Both eyes of our animatronic kit tilt together on this part, by ±20°, and it carries the servo that pans them. Measure from the tilt axis, midway between the eyes, with y to the rear.

The part hangs between two uprights whose inner faces are at x = ±14.9. An M3 pivot screw on each side is put in from the middle, seats at x = ±11.9 and must be locked here; it turns in the upright. On the left a link drives the part by an M3 screw 10 mm above the axis, with up to 12 N to front or rear.

The pan servo's shaft stands upright on x = 0, y = 0, with the undersides of its ears at z = -12.2. Its body is 11.8 mm wide and runs from y = -5.9 to 16.3; a 1.2 mm lead folds against the front end. Its 2 mm screws are at y = -8.6 and 19.

The link that carries the eyes lies on top at z = -5.8, with M3 screws at (±10, 27). We build 300 kits a year, for classrooms.

The servo hangs by its ears, so the part is a floor with a window and two cheeks up to the axis. PLA filament printing, floor down, suits 300 a year. The cheek holes print lying and are drilled to size.

The floor is 4 mm thick with its top at z = -12.2. The window is 12.4 × 23.6 mm, which lets the body through with its lead folded against the end.

Each cheek fills the space from the screw's seat at 11.9 to 14.75 mm. That makes it 2.85 mm thick and leaves 0.15 mm to the upright. The 2.5 mm holes grip the M3 thread, so the screw turns in the upright, not here.

The left cheek rises to carry the link's screw. There 12 N at 10 mm is 120 N mm; on a section of 2.85 × 8 mm that gives 4 MPa, low enough for a load across the layers.

At the rear a wall 8 mm deep rises to z = -5.8 and takes the eye link's two screws.

CAD program (CadQuery, mm):

```python
"""Cradle. Origin on the tilt axis."""

import cadquery as cq

EYE_X = 38
PLAY = 0.3  # between printed pieces that move
SIDE_PLAY = PLAY / 2  # at each face of what turns between two uprights
FIT = 0.2  # round what is seated in a print, and at the faces of a link, where its screw sets the play
LEAD_IN = 0.3  # at the mouths of pockets and pilot holes
M3_GRIP = 2.5
ST2_GRIP = 1.6
SERVO_L = 22.2
SERVO_W = 11.8
SERVO_HOLES = 27.6
SERVO_MID = SERVO_W / 2 - SERVO_L / 2
SERVO_SCREWS = (SERVO_MID + SERVO_HOLES / 2, SERVO_MID - SERVO_HOLES / 2)
WIRE = 1.2
SERVO_SLOT = SERVO_L + WIRE + FIT  # a servo goes in and out with its lead folded against its end
UPRIGHT_T = 3.3
BAY = 19.8  # from an eye's centre to the upright on each side of it
INNER_PIVOT = 10
PIVOT_TIP = 16.1  # from an eye's centre to the tip of the pivot screw beside it, when that is tight
INNER_X = EYE_X - BAY - UPRIGHT_T
SEAT_DROP, CRADLE_T, CHEEK_R, TILT_LEVER = 12.2, 4, 4, 10
CHEEK_X = EYE_X - PIVOT_TIP - INNER_PIVOT  # the inner pivot screws seat here
CHEEK_T = INNER_X - SIDE_PLAY - CHEEK_X
NOSE_X, NOSE_Y, WALL_X, WALL_Y = 8.8, -13.5, 13.5, (23, 31)
CENTRE_TOP = -2.4
CENTRE_T = 3.4
CENTRE_SCREWS = [(-10, 27), (10, 27)]


def pilot(part, plane, points, d, depth):
    """Holes with a lead-in, down from points on a plane."""
    return part.copyWorkplane(cq.Workplane(plane)).pushPoints(points).cskHole(d, d + 2 * LEAD_IN, 90, depth)


def both_sides(half):
    """An outline from its half on +x."""
    return [*half, *[(-x, y) for x, y in reversed(half)]]


seat, under, out = -SEAT_DROP, -SEAT_DROP - CRADLE_T, CHEEK_X + CHEEK_T
cradle = (
    cq.Workplane("XY", origin=(0, 0, under))
    .polyline(both_sides([(NOSE_X - 2, NOSE_Y), (NOSE_X, NOSE_Y + 2), (NOSE_X, -CHEEK_R - 2.4), (CHEEK_X, -CHEEK_R), (out, -CHEEK_R), (out, CHEEK_R), (CHEEK_X, CHEEK_R),
                          (NOSE_X + 0.6, CHEEK_R + 1.8), (NOSE_X + 0.6, WALL_Y[0] - 4), (WALL_X, WALL_Y[0]), (WALL_X, WALL_Y[1])]))
    .close()
    .pushPoints([(0, -SERVO_MID)])
    .rect(SERVO_W + 2 * PLAY, SERVO_SLOT)
    .pushPoints([(0, -y) for y in SERVO_SCREWS])
    .circle(ST2_GRIP / 2)
    .extrude(CRADLE_T)
)
mouth = cq.selectors.BoxSelector(
    (-SERVO_W / 2 - 1, -SERVO_MID - SERVO_SLOT / 2 - 0.5, seat - 1),
    (SERVO_W / 2 + 1, -SERVO_MID + SERVO_SLOT / 2 + 0.5, seat + 1),
)
cradle = cradle.faces(">Z").edges(mouth).chamfer(LEAD_IN)

for side, top in ((1, 0), (-1, TILT_LEVER)):
    cheek = (
        cq.Workplane("YZ", origin=(side * CHEEK_X, 0, 0))
        .moveTo(-CHEEK_R, seat)
        .lineTo(CHEEK_R, seat)
        .lineTo(CHEEK_R, top)
        .threePointArc((0, top + CHEEK_R), (-CHEEK_R, top))
        .close()
        .extrude(side * CHEEK_T)
    )
    web = (
        cq.Workplane("XZ", origin=(side * CHEEK_X, 0, seat))
        .polyline([(0, 0), (-side * 1.8, 0), (0, 1.8)])
        .close()
        .extrude(CHEEK_R, both=True)
    )
    cradle = cradle.union(cheek).union(web)
    inner_face = cq.Plane(origin=(side * CHEEK_X, 0, 0), xDir=(0, 0, 1), normal=(-side, 0, 0))
    cradle = pilot(cradle, inner_face, [(z, 0) for z in sorted({0, top})], M3_GRIP, CHEEK_T)

wall = cq.Workplane("XY", origin=(0, WALL_Y[0], seat)).box(
    2 * WALL_X, WALL_Y[1] - WALL_Y[0], CENTRE_TOP - CENTRE_T - seat, centered=(True, False, False)
)
cradle = cradle.union(wall)
cradle = pilot(cradle, cq.Plane.XY(origin=(0, 0, CENTRE_TOP - CENTRE_T)), CENTRE_SCREWS, M3_GRIP, CRADLE_T + SEAT_DROP)

result = cradle
```
